- Cools two Peltier modules under one block of a PCR cycler. They draw up to 168 W together and, averaged over a cycle, put in no more than that; while they cool the block, its heat comes on top.
- Datum: centre of the top face. Sizes in mm.
- Peltier modules: 17 x 72, centred 9 either side, on 0.2 graphite pads that need a flat seat. Two sprung screws through each, 18 ahead and behind, pull with 630 N apiece. Their shoulders are 4 thick, and their 9 mm washers bear on the sink from below.
- Module plate: lies on the top face and has a 68 x 100 window, which the sink must close. Screws 24 either side, 58 ahead and behind.
- Thermostat: M3 screw 24 right, 20 behind.
- Air: 31 m³/h, front to back, in a channel 49 deep. The fan's opening ends 65 ahead; cable grommets begin 66 behind.
- Neighbouring sinks are centred 104 away.
- Mass: 1.6 kg at most.
- 7,500 a year.

Air runs straight from front to back, so the section can be constant and the sink is extruded in 6063-T6, then sawn to 130 mm. Copper would weigh 222 cm³ x 8.96 = 2.0 kg, over the limit; aluminium weighs 0.6 kg.

The base is 91.8 mm wide and 7.7 mm thick. It closes the plate's window with at least 11 mm of overlap, and its top is milled flat for the graphite pads.

Fourteen fins, 1.8 mm thick and 40 mm high, give 14 x 2 x 40 x 130 = 146,000 mm² of surface. They end 1.3 mm above the channel's floor, so little air escapes below. At 31 m³/h the air takes up 10.4 W per degree and warms by 168 / 10.4 = 16 C, averaged over a cycle at full power; while the block cools, it warms by more.

The fins stand 6 mm apart, which leaves gaps of 4.2 mm, too narrow for the 9 mm washers. The fin in line with each row of clamp screws is therefore left out, and the gap there is 10.2 mm.

The model, in FreeCAD:

```python
"""Heat sink."""

import FreeCAD as App
import Part
from FreeCAD import Vector

PITCH = 9
ZONES = [(-PITCH, 0), (PITCH, 0)]
SINK, FIN, FIN_PITCH = (130, 7.7), (1.8, 40), 6
ZONE_SCREWS = [(0, -2 * PITCH), (0, 2 * PITCH)]
CLAMP_SCREWS = [(zone + x, y) for zone, _ in ZONES for x, y in ZONE_SCREWS]
SINK_SCREWS, CUTOUT_AT = [(x, y) for x in (-24, 24) for y in (-58, 58)], (24, 20)


def pegs(places, z0, z1, d):
    """Bosses or holes of diameter d from z0 to z1."""
    h, way = abs(z1 - z0), Vector(0, 0, z1 - z0)
    return [Part.makeCylinder(d / 2, h, Vector(x, y, z0), way) for x, y in places]


width = 15 * FIN_PITCH + FIN[0]
sink = Part.makeBox(width, SINK[0], SINK[1], Vector(-width / 2, -SINK[0] / 2, -SINK[1]))

fins = []
for k in range(16):
    x = FIN_PITCH * (k - 7.5)
    if abs(x) != PITCH:
        corner = Vector(x - FIN[0] / 2, -SINK[0] / 2, -SINK[1] - FIN[1])
        fins.append(Part.makeBox(FIN[0], SINK[0], FIN[1], corner))
sink = sink.multiFuse(fins).removeSplitter()

sink = sink.cut(pegs(CLAMP_SCREWS, 0, -SINK[1], 4.1) + pegs([*SINK_SCREWS, CUTOUT_AT], 0, -SINK[1], 3))

result = sink
Part.show(result)
```
